- Opens an accordion's air valve when the left thumb presses a button.
- Datum: the centre of a fixed 3 mm axle, 8 mm above the valve board. "Out" is away from the board.
- Valve hole: 12 x 16 mm with corners of 4 mm radius, centred 29 mm to one side. It is shut by a wooden pallet 24 mm long with a leather sole, 7 mm thick together. The pallet has a groove 1.6 mm wide and 2 mm deep along its top.
- Button: centred 40 mm to the other side, moving toward the board. Its socket is 1.8 x 3.8 mm and 8 mm deep, with its floor 39 mm out.
- Spring: a 0.8 mm wire hook, 9 mm from the axle on the pallet side, giving about 38 N mm.
- A guide slot 1.7 mm wide keeps the lever upright, 13.5 to 16 mm from the axle on the pallet side.
- A fixed rail, 38 to 40.5 mm along the button side and 1.5 mm out, can serve as a stop.
- Thumb blows reach 20 N; 3 kPa must not open the valve.
- 2,000 a year.

Everything here lies in one plane, so the lever can be a flat stamping: 1.5 mm aluminium 5052, tumbled to take off the burrs. It slides in the 1.7 mm guide and is waxed into the pallet's groove.

The arm is 6 mm wide and runs straight to the pallet. On the other side the tail steps 9.5 mm out, so that its edge rests 5 mm above the rail. It lands there after 7 degrees. The pallet has then risen 29 x sin 7° = 3.5 mm, which opens about 170 mm² round the rim of a 178 mm² hole. More lift would gain little.

The rail lies under the button, so a 20 N blow goes down the stem into the rail and hardly loads the axle.

The stem is 3.5 mm wide and reaches the socket floor. A hub of 4.2 mm radius leaves 2.6 mm round the 3.2 mm axle hole, and a 1.3 mm hole takes the hook. At 3 kPa the air lifts with 0.53 N, while the spring holds 38/29 = 1.3 N.

CAD program (FreeCAD, mm):

```python
"""Air lever."""

from math import atan2, radians, tan

import FreeCAD as App
import Part
from FreeCAD import Vector

FOOT_H = 12
BASS_H = 69
BASS_BOARD = 25
BASS_RIM = FOOT_H + BASS_H
BASS_FACE = BASS_RIM - BASS_BOARD
BUTTON_OUT = 7
BUTTON_L = 12
STEM_DEPTH = 8
AXLE_H = 8
AXLE_HOLE = 3.2
LEVER_T, LEVER_W, HUB_R, STEM_W = 1.5, 6, 4.2, 3.5
BASS_REACH = 29
AIR_TAIL = 40
AIR_SWING = 7
GUIDE_TOP = 1.5
HOOK_X = -9
HOOK_HOLE = 1.3

AIR_RISE = GUIDE_TOP + LEVER_W / 2 + (AIR_TAIL + 1) * tan(radians(AIR_SWING))  # the tail stops on the rail
AIR_BUTTON_Z = FOOT_H - BUTTON_OUT

stem = BASS_FACE - AXLE_H - AIR_RISE - (AIR_BUTTON_Z + BUTTON_L - STEM_DEPTH)

# A band of even width, bent up from (10, 0) to (20, AIR_RISE), with a round end
half = LEVER_W / 2
miter = half * tan(atan2(AIR_RISE, 10) / 2)
low_outer = (10 + miter, -half)
low_inner = (10 - miter, half)
high_outer = (20 - miter, AIR_RISE + half)
high_inner = (20 + miter, AIR_RISE - half)


def corners(shape, a, b):
    """Selects the upright edges at two corners of the band."""
    points = [Vector(*a, 0), Vector(*b, 0)]
    return [e for e in shape.Edges if any(e.CenterOfMass.distanceToPoint(p) < 1e-3 for p in points)]


z = -LEVER_T / 2
tail_low = Vector(AIR_TAIL, AIR_RISE - half, z)
tail_high = Vector(AIR_TAIL, AIR_RISE + half, z)
outline = Part.makePolygon([
    tail_high,
    Vector(*high_outer, z),
    Vector(*low_inner, z),
    Vector(-BASS_REACH - 6, half, z),
    Vector(-BASS_REACH - 6, -half, z),
    Vector(*low_outer, z),
    Vector(*high_inner, z),
    tail_low,
])
round_end = Part.Arc(tail_low, Vector(AIR_TAIL + half, AIR_RISE, z), tail_high).toShape()
band = Part.Face(Part.Wire(outline.Edges + [round_end])).extrude(Vector(0, 0, LEVER_T))
band = band.makeFillet(LEVER_W + 1, corners(band, low_outer, high_outer))
band = band.makeFillet(1, corners(band, low_inner, high_inner))

hub = Part.makeCylinder(HUB_R, LEVER_T, Vector(0, 0, z))

button_stem = Part.makeBox(STEM_W, stem, LEVER_T, Vector(AIR_TAIL - STEM_W / 2, AIR_RISE, z))

axle_hole = Part.makeCylinder(AXLE_HOLE / 2, LEVER_T + 2, Vector(0, 0, z - 1))
hook_hole = Part.makeCylinder(HOOK_HOLE / 2, LEVER_T + 2, Vector(HOOK_X, 0, z - 1))

result = band.fuse(hub).fuse(button_stem).removeSplitter().cut(axle_hole).cut(hook_hole)
Part.show(result)
```
